Along the inner edge of a slot in a machined iron pad, something must keep a sliding stop block from lifting out, and hold an M12 × 1 proximity switch. Take the pad's top and the middle of that edge as datum, with y positive over the slot. The block's foot starts within 0.5 mm of the edge and lies just below the pad's top; its upright nose starts at y = 5 mm. The block is 90 mm long, and its middle slides 80 mm to either side of x = 0, in a crash up to 145 mm; it is then the trailing end that lifts. The pad has M8 threads at x = ±50 and ±120, and 10 mm dowels at x = ±90, all at y = −11, and a 14 mm hole for the switch at x = 0, y = −9. A steel tab sweeps across 20 mm above the pad, and the switch must face it from 2 mm below. In a crash the block tips and lifts with up to 4 kN. The yearly need is 200, for greasy, dusty surroundings.

The tab overhead decides the thickness. An M8 cap head is 8 mm high, so a 10 mm plate brings the screws to 18 mm and leaves 2 mm under the tab.

In plan it is a strip of 326 × 30 mm. Its edge reaches 4 mm over the slot, enough to hold the block's foot and still 1 mm short of the nose. The length keeps the strip over the block's lifting end through its whole travel.

If 4 kN lifts that edge beside one screw, and the strip pivots on its far edge, the screw sees about 4 × 28 / 15 = 7.5 kN, which an M8 carries. S355 plate is strong enough without heat treatment.

The outline is laser cut. The holes are then machined, because the switch screws into an M12 × 1 thread in the plate, by which its height is set. The dowel holes are 10.3 mm, so the strip drops on by hand.

The model, in build123d:

```python
"""Stop cover. The origin is the middle of its underside, which lies on the pad at y = -11 from the slot's edge."""

from build123d import *

CLEARANCE = {3: 3.4, 4: 4.5, 5: 5.5, 6: 6.6, 8: 9, 12: 13.5, 14: 15.5, 16: 17.5}
STOP_COVER_SIZE, STOP_COVER_T = (326, 30), 10
STOP_SCREWS = [(x, 0) for x in (-120, -50, 50, 120)]
STOP_DOWELS = [(x, 0) for x in (-90, 90)]
STOP_DOWEL_D = 10.3
SWITCH_AT = (0, 2)
SWITCH_D = 12


def stop_cover_outline():
    with BuildSketch() as plan:
        RectangleRounded(*STOP_COVER_SIZE, 8)
    return plan.sketch


with BuildPart() as cover:
    extrude(stop_cover_outline(), amount=STOP_COVER_T)
    for holes, d in ((STOP_SCREWS, CLEARANCE[8]), (STOP_DOWELS, STOP_DOWEL_D), ([SWITCH_AT], SWITCH_D)):
        with Locations(holes):
            Hole(d / 2)

result = cover.part
```
